When a linear guide block is taken off its rail, its two upper rows of balls must not fall out. This part holds them in from the middle of the block. x is measured from the rail's middle, y from the bed.

- Balls 4.763 mm, row centres at x ±11.4, y 21.7, free to roll.
- The body's own lip below each row is at x 11.8, y 19.2; the gap left for a ball must be clearly smaller than the ball.
- Rail top at y 22, not to be touched.
- Body roof at y 25.2, side walls at x ±11.2.
- End caps stand 58 mm apart. Each has a socket 7.2 wide and 1.5 high, centred at y 24.45, 7.5 deep.
- 0 to 60 °C, grease.
- Goes in lengthwise before the second cap.
- 200,000 a year.

A flat strip fills the space: 20.4 wide and 2.8 thick, 0.3 above the rail and 0.1 under the roof. Its long edges are hollowed to a 5.1 mm circle about each row, so the balls run free. The lower tip of each hollow stands about 4.2 mm from the body's lip, and a 4.763 mm ball cannot pass.

It is moulded in acetal, which slides well on the balls. The hollows open to one mould half, with the parting at the flat top.

Tabs 7 x 1.3 reach 3 mm into the cap sockets and carry the strip, so it needs no screws. The strip is 57.4 long between caps 58 apart. It grows about 0.25 by 60 °C, so it never jams. Two windows of 13 x 24 leave ribs of about 3 mm, close to the strip's thickness.

The model, in build123d:

```python
"""Upper retainer."""

from build123d import *

RAIL_H = 22
HEAD_Y = 18
ROW_X = 11.4
ROW_RISE = 3.7
PASSAGE = 5.1
BODY_L = 58
HEIGHT = 36
END_PLAY = 0.3
RAIL_GAP = 0.3
RETAINER_W = 20.4
RETAINER_T = 2.8
TAB_W = 7
TAB_T = 1.3
TAB_L = 3
RETAINER_TOP = RAIL_H + RAIL_GAP + RETAINER_T
WINDOW_W, WINDOW_L, WINDOW_R, WINDOW_PITCH = 13, 24, 3, 27
SIDES = (1, -1)
ROWS = [(s * ROW_X, HEAD_Y + up * ROW_RISE) for s in SIDES for up in SIDES]

with BuildPart() as retainer:
    with BuildSketch():
        with Locations((0, RETAINER_TOP - RETAINER_T / 2)):
            Rectangle(RETAINER_W, RETAINER_T)
        with Locations(ROWS):  # hollow edges keep the upper rows in, off the rail
            Circle(PASSAGE / 2, mode=Mode.SUBTRACT)
    extrude(amount=BODY_L / 2 - END_PLAY, both=True)
    with Locations((0, RETAINER_TOP - TAB_T / 2)):
        Box(TAB_W, TAB_T, BODY_L + 2 * TAB_L)
    with BuildSketch(Plane.XZ), GridLocations(0, WINDOW_PITCH, 1, 2):
        RectangleRounded(WINDOW_W, WINDOW_L, WINDOW_R)
    extrude(amount=-HEIGHT, mode=Mode.SUBTRACT)

result = retainer.part
```
